The battery of a drone plugs down onto two upright contacts; design one of them. It carries 304 A in steady hover and 616 A for some seconds, at 52 V.

Heights are from the middle of the circuit board below, which is 1.6 mm thick, tilted 9.2° about a line along the contact's width, and will be drilled to suit. The contact passes its current into this board. An insulating block stands on the board and is moulded round the contact from 3 mm up to 17 mm. The battery's sprung socket begins at 20.5 mm and ends at 34 mm; its slot takes a blade 2 mm thick and up to 38 mm wide.

Plugging forces must go into the block and not into the joint with the board. Damp and fertiliser dust are present whenever the battery is out. We need 40,000 a year.

Current sets the section, so the material is copper. The socket fixes 2 mm of thickness, and I use 36 mm of its 38 mm width. The blade rises to 31 mm, which puts about 10 mm into the socket and leaves 3 mm at the end. Rounded upper corners ease entry across the width. Through the thickness, the socket's springs would scrape their way over a square upper edge and wear off the gold. So this edge has a bevel of 0.5 mm at 45° on both faces, coined in a second stroke before plating. It leaves a nose 1 mm thick for the springs to ride up from, and 10 mm of the full thickness in the socket.

One wide foot would need a long slot in the board. Seven legs, each 3 mm wide at 5.5 mm pitch, go into round holes and are soldered. They share the current at 43 A each, 7.2 A/mm² in hover.

Three 4 mm holes, 9 mm up, let the block's plastic run through the blade, so push and pull go into the block. They leave 48 mm², or 6.3 A/mm².

The outline and holes are flat, so one press stroke pierces and blanks the part. Gold plating, 1 µm thick over 3 µm of nickel, keeps the exposed contact from tarnishing. Without the nickel, copper would creep through the gold, and damp fertiliser would attack it at the pores.

CAD program (CadQuery, mm):

```python
"""Contact blade, drawn flat: y is the height from the middle of the circuit board, z the thickness. Seven legs are soldered through the board."""

import cadquery as cq

POLE_W = 36
POLE_T = 2
POLE_LEGS = [5.5 * k for k in range(-3, 4)]
LEG_W = 3
POLE_RISE = 31
POLE_BEVEL = 0.5  # coined on both faces of the upper edge, to lead the socket's springs on
POLE_KEYS = [(x, 9) for x in (-11, 0, 11)]
KEY_D = 4


def blade_corners():
    legs = [(x + s * LEG_W / 2, y) for x in POLE_LEGS for s, y in ((-1, 2), (-1, -2.8), (1, -2.8), (1, 2))]
    return [*legs[1:-1], (POLE_W / 2, POLE_RISE), (-POLE_W / 2, POLE_RISE)]


blade = (
    cq.Workplane("XY")
    .polyline(blade_corners())
    .close()
    .extrude(POLE_T)
    .edges("|Z")
    .edges(">Y")
    .fillet(3)
)

shoulder = POLE_RISE - POLE_BEVEL
side = (
    cq.Workplane("YZ")
    .polyline([(-9, -1), (shoulder - 1, -1), (shoulder + POLE_T / 2, POLE_T / 2), (shoulder - 1, POLE_T + 1), (-9, POLE_T + 1)])
    .close()
    .extrude(POLE_W, both=True)
)

result = (
    blade.intersect(side)
    .faces(">Z")
    .workplane(origin=(0, 0, POLE_T))
    .pushPoints(POLE_KEYS)
    .hole(KEY_D)
)
```
